Please design the pin by which a wooden gear rocks a wooden lever in a small automaton.

It sits in a 3.05 mm hole through the gear, which is 4 mm thick. Measured outward from the gear's inner face, the lever lies from 4.3 to 8.5 mm and has a slot 3.2 mm wide, along which the pin slides. Nothing holds the lever sideways, and it can wander another 2.5 mm outward before it binds. The pin must never lose it. On the inner side the frame is only 2.5 mm away, so nothing may stand out there.

Allow for 5.6 N on the pin, reversing with each stroke, at no more than 21 strokes a minute each way. It runs dry. Two go into each automaton, 120 a year.

Length is the real choice here. A lever that has wandered fully out ends at 8.5 + 2.5 = 11 mm. The pin is 13.2 mm long and starts flush with the gear's inner face, so even behind its end chamfer it keeps 1.9 mm in hand.

The diameter is 3 mm, which leaves 0.05 mm for glue in the gear and 0.2 mm to slide in the slot. At the lever's farthest place, 5.6 N acts 4.9 mm from the gear: 27 N mm over 2.65 mm³, or about 10 MPa.

Bright brass rod already has the right size and a smooth surface to slide on wood, so only the ends are faced. Both get a 0.3 mm chamfer: one leads the pin into the gear, the other leads the lever onto the pin, and the pin fits either way round.

The part in OpenSCAD (millimetres):

```openscad
// Drive pin.

$fn = 96;

LEAD = 0.3;
PIN_D = 3;
GEAR_X = 6; // inner faces of the wooden gears
PIN_TIP_X = 19.2;
DRIVE_PIN_L = PIN_TIP_X - GEAR_X;

// A round pin along z, with a lead chamfer at both ends.
module plain(d, length, lead) {
    rotate_extrude()
        polygon([
            [0, 0],
            [d / 2 - lead, 0],
            [d / 2, lead],
            [d / 2, length - lead],
            [d / 2 - lead, length],
            [0, length]
        ]);
}

plain(PIN_D, DRIVE_PIN_L, LEAD);
```
